Three wires, each 1.4 mm across and lying side by side, leave a small servo through its end wall. Your part seals that opening and takes the strain. The wall is 1.83 thick there. The opening is a notch 6.2 wide, and once the cover is screwed on from below it is 3.2 high. The part is slid in from below before the cover goes on, with the wires already in it.

People pull the servo's plug out by its wires, so plan for 80 N outward. The wires also get bent sharply where they come out. There is 2 mm free inside the wall; outside, the car leaves a slot 10 mm wide. Expect dust, grease and some oil. We need 20,000 a year.

The part must squeeze, bend and resist oil, which points to NBR rubber, pressed in a mould.

A neck fits the notch and flanges of 7.8 x 4.8 lie against both faces of the wall, 0.8 beyond the opening on each side. The inner flange takes the pull. The neck is moulded 3.7 high for an opening of 3.2, so the cover squeezes its rubber onto the wires by about 22% and closes the gap to dust.

One slot, 4.2 x 1.4, takes all three wires. It is about 10 mm round and 5.5 long, which gives 55 mm² for the adhesive, or 1.5 MPa at 80 N. A tapered nose 2 mm long spreads the bend outside, and a small chamfer at its mouth helps to thread the wires.

CAD program (CadQuery, mm):

```python
"""Lead bush. Its axis is z, outward from the case wall's outer face."""

from math import radians, tan
import cadquery as cq

LOWER_SEAM = 6.5
UPPER_SEAM = 16.4
DRAFT = 0.5
SHUT_OFF = 3
WALL = 1.9
WIRE_D = 1.4
BUSH_NECK, BUSH_FLANGE, BUSH_FLANGE_THICK, BUSH_NOSE = (6.2, 3.2), (7.8, 4.8), 0.85, 2
BUSH_R, BUSH_PINCH = 0.3, 0.5  # the case squeezes the neck's rubber onto the wires by 22%
BUSH_MOUTH = 0.2  # the wires are threaded through and bonded along the whole slot, 55 mm2 for a pull of 80 N
BUSH_Z = LOWER_SEAM + BUSH_NECK[1] / 2


def lean(rise, angle=DRAFT):
    return rise * tan(radians(angle))


def rounded_rect(width, height):
    return cq.Sketch().rect(width, height).vertices().fillet(BUSH_R)


neck = WALL - lean(UPPER_SEAM - BUSH_Z)

outer_flange = cq.Workplane("XY").placeSketch(rounded_rect(*BUSH_FLANGE)).extrude(BUSH_FLANGE_THICK)
nose = (
    cq.Workplane("XY", origin=(0, 0, BUSH_FLANGE_THICK))
    .placeSketch(rounded_rect(*BUSH_NECK))
    .extrude(BUSH_NOSE, taper=SHUT_OFF)
)
pinched_neck = (
    cq.Workplane("XY")
    .placeSketch(rounded_rect(BUSH_NECK[0], BUSH_NECK[1] + BUSH_PINCH))
    .extrude(-neck)
)
inner_flange = (
    cq.Workplane("XY", origin=(0, 0, -neck))
    .placeSketch(rounded_rect(*BUSH_FLANGE))
    .extrude(-BUSH_FLANGE_THICK)
)
slot = (
    cq.Workplane("XY")
    .slot2D(3 * WIRE_D, WIRE_D)
    .extrude(BUSH_NOSE + BUSH_FLANGE_THICK, both=True)
)

bush = outer_flange.union(nose).union(pinched_neck).union(inner_flange).cut(slot)
mouth = bush.faces(">Z").val().innerWires()[0]
bush = bush.newObject(mouth.Edges()).chamfer(BUSH_MOUTH)

result = bush
```
